A lidar looks out through a slit between a robot's base and its upper body. We need the visible lid over that slit, under the body's steel deck. It must also catch drink that runs down inside and keep it out of the base.

Datum: the deck's underside, centre of the body, front −y, depths downward.
- Outline: flush with a band above, 396 × 466, corners 50.
- Lidar's top: 16.5 down, at (0, −163). A hollow neck comes up to 16 down; it spans x ±158 at the sides.
- Through it pass 20 mm posts at (±100, −16) and (±128, 168), and cables in 28 mm holes at (±45, 196).
- Two racks dip 5.6 below the deck at (±179, −107).
- The deck has 3.8 mm holes at (±100, −160) and (±100, 205).

It carries only itself. 2,000 a year.

Lid and catch tray can be one part: a shallow pan, open upward, hung under the deck. It is moulded in ABS, with floor and walls 2.5 mm thick.

Its underside lies 15 mm below the deck. That leaves 1.5 mm over the lidar, while the racks' tips stay about 7 mm above the pan's floor. The walls lean 1 degree to leave the mould, with a 3 mm round at the foot. They end 0.5 mm below the deck's underside, as a seam to the band.

Every hole that leads into the base gets a kerb 9 mm high: 22 mm holes for the posts, 28 for the cables. Liquid can't rise that far, because four 6 mm drains at x ±170 let it drip out beside the neck.

Four bosses reach up to the deck. Their pilot holes are 12.5 mm deep and take self-tapping screws from above, so no screw shows in the slit.

The part in FreeCAD (millimetres):

```python
"""Slit roof. Here z counts upward from the ground that the robot stands on; the deck's underside, the brief's datum, lies at z = 252."""

import math
import FreeCAD as App
import Part
from FreeCAD import Vector

WIDTH, LENGTH, CORNER = 396, 466, 50
SEAM = 0.5
DRAFT = 0.6
ROOF_Z = 237
BAND_Z = 252
BOSS_D = 6.4
PILOT_D = 2.3
TRIM_T = 2.5
NECK_POST_D = 20
NECK_POSTS = [(-100, -16), (100, -16), (-128, 168), (128, 168)]
RISERS, RISER_D = [(-45, 196), (45, 196)], 28  # cable ways from base to column
DECK_Z = 252
ROOF_SCREWS = [(x, y) for x in (-100, 100) for y in (-160, 205)]
DRAINS, DRAIN_D, KERB_H, KERB_T = [(x, y) for x in (-170, 170) for y in (-70, 90)], 6, 9, 1.5  # what reaches the slit roof drips out beside the neck


def lean(height, angle=DRAFT):
    return height * math.tan(math.radians(angle))


def plan(z, inset=0):
    """The body's rounded rectangle, drawn in by inset."""
    x, y, r = WIDTH / 2 - inset, LENGTH / 2 - inset, CORNER - inset
    cx, cy = x - r, y - r
    up = Vector(0, 0, 1)
    return Part.Wire([
        Part.makeLine(Vector(-cx, -y, z), Vector(cx, -y, z)),
        Part.makeCircle(r, Vector(cx, -cy, z), up, 270, 360),
        Part.makeLine(Vector(x, -cy, z), Vector(x, cy, z)),
        Part.makeCircle(r, Vector(cx, cy, z), up, 0, 90),
        Part.makeLine(Vector(cx, y, z), Vector(-cx, y, z)),
        Part.makeCircle(r, Vector(-cx, cy, z), up, 90, 180),
        Part.makeLine(Vector(-x, cy, z), Vector(-x, -cy, z)),
        Part.makeCircle(r, Vector(-cx, -cy, z), up, 180, 270),
    ])


def holes(z, points, d, depth):
    return [Part.makeCylinder(d / 2, depth, Vector(x, y, z)) for x, y in points]


def cones(z, points, d, length, draft=DRAFT):
    """Drafted bosses or cored holes: d at height z, growing by the draft along length."""
    direction = Vector(0, 0, 1 if length > 0 else -1)
    end_r = d / 2 + lean(abs(length), draft)
    return [Part.makeCone(d / 2, end_r, abs(length), Vector(x, y, z), direction) for x, y in points]


def pilots(z, points, depth, d=PILOT_D):
    return cones(z, points, d, depth, -DRAFT)


height = BAND_Z - SEAM - ROOF_Z
roof = Part.makeLoft([plan(ROOF_Z, lean(height, 1)), plan(ROOF_Z + height)], True, True)
roof = roof.makeFillet(3, [e for e in roof.Edges if e.CenterOfMass.z < ROOF_Z + 0.01])
roof = roof.cut(Part.makeLoft([plan(ROOF_Z + TRIM_T, TRIM_T + lean(height, 1)), plan(ROOF_Z + height, TRIM_T)], True, True))
roof = roof.multiFuse(cones(DECK_Z, ROOF_SCREWS, BOSS_D, ROOF_Z + 1 - DECK_Z)).removeSplitter()
roof = roof.cut(pilots(DECK_Z, ROOF_SCREWS, ROOF_Z + TRIM_T - DECK_Z))
for points, d in ((NECK_POSTS, NECK_POST_D + 2), (RISERS, RISER_D)):  # a kerb round every hole that leads into the base
    roof = roof.multiFuse(cones(ROOF_Z + TRIM_T + KERB_H, points, d + 2 * KERB_T, -KERB_H)).removeSplitter()
    roof = roof.cut(cones(ROOF_Z, points, d, TRIM_T + KERB_H))
roof = roof.cut(holes(ROOF_Z, DRAINS, DRAIN_D, TRIM_T))

result = roof
Part.show(result)
```
